The drive wheel's load must go into the suspension and stay off the reducer's shaft. Design the housing for the wheel's bearings. z = 0 is the reducer's face, and z points outward along the axle.
- Reducer: pilot 50 mm across and 3 mm high, four M5 threads on a 70 mm circle.
- Suspension slide: a 10 mm wall from z = 5 to 15 with a 58 mm bore and four 5.5 mm holes on the same circle. The recess behind it is 94 mm wide.
- Two bearings, 25 x 47 x 12 mm, fill z = 9 to 33.
- The axle's shoulder outside them is 29 mm across; its 44 mm flange starts at z = 36.

The tread puts up to 510 N across the axle at z = 35. Yearly need: 1,000.

All seats must share one axis, so this is a turned part; 6061 is light and strong enough. The bearing centres lie at z = 15 and 27. With 510 N at z = 35, the outer one carries 510 x 20 / 12 = 850 N.

A 5 mm flange of 84 mm fills the gap between reducer and slide, and the same four M5 screws clamp all three. The reducer's pilot enters a 50.03 mm recess, 3.5 mm deep. The barrel, 57.96 mm, locates in the slide's bore.

The bearings go in from the reducer's side against a 2 mm lip with a 41 mm opening, which clears the axle's shoulder. A circlip in a 49.5 mm groove holds them from behind. The wall is 5.5 mm over the bearings and 4.2 mm at the groove. The total length is 35 mm, which leaves 1 mm to the axle's flange.

CAD program (build123d, mm):

```python
"""Bearing carrier."""

from build123d import *

CARRIER_X, CARRIER_D, CARRIER_FLANGE_D, CARRIER_FLANGE_T, CARRIER_LIP = 207, 58, 84, 5, (41, 2)
WHEEL_BEARING, BEARING_X = (25, 47, 12), 216  # two 6005 side by side
PILOT_D = 50
FACE_PCD = 70
CLEAR = {3: 3.4, 4: 4.5, 5: 5.5, 6: 6.6, 8: 9}
BORE_CLIP = (49.5, 1.75, 6.4)  # DIN 472 for a bore of 47
CLIP_PLAY, LEAD_IN = 0.1, 0.5


def steps(*rows, z=0):
    """Half section of a round body from (diameter, length) rows, rising from z."""
    points = [(0, z)]
    for d, length in rows:
        points += [(d / 2, z), (d / 2, z + length)]
        z += length
    with BuildSketch(Plane.XZ) as half:
        Polygon(*points, (0, z), align=None)
    return half.sketch


def rims(builder, *places):
    """The circular edges about z at the given (diameter, height) places."""
    circles = builder.edges().filter_by(GeomType.CIRCLE)
    return [e for e in circles for d, z in places if abs(2 * e.radius - d) < 0.005 and (e.arc_center - Vector(0, 0, z)).length < 0.005]


CARRIER_SEAT = BEARING_X + 2 * WHEEL_BEARING[2] - CARRIER_X
CARRIER_L = CARRIER_SEAT + CARRIER_LIP[1]
CARRIER_GROOVE = BEARING_X - CARRIER_X - BORE_CLIP[1] - CLIP_PLAY

barrel, bore = CARRIER_D - 0.04, WHEEL_BEARING[1]
with BuildPart() as carrier:
    revolve(steps((CARRIER_FLANGE_D, CARRIER_FLANGE_T), (barrel, CARRIER_L - CARRIER_FLANGE_T)), Axis.Z)
    revolve(steps((PILOT_D + 0.03, 3.5), (bore, CARRIER_SEAT - 3.5), CARRIER_LIP), Axis.Z, mode=Mode.SUBTRACT)
    revolve(steps((BORE_CLIP[0], BORE_CLIP[1] + CLIP_PLAY), z=CARRIER_GROOVE), Axis.Z, mode=Mode.SUBTRACT)
    chamfer(rims(carrier, (CARRIER_FLANGE_D, 0), (PILOT_D + 0.03, 0), (bore, 3.5), (barrel, CARRIER_L)), LEAD_IN)
    with PolarLocations(FACE_PCD / 2, 4, 45):
        Hole(CLEAR[5] / 2)

result = carrier.part
```
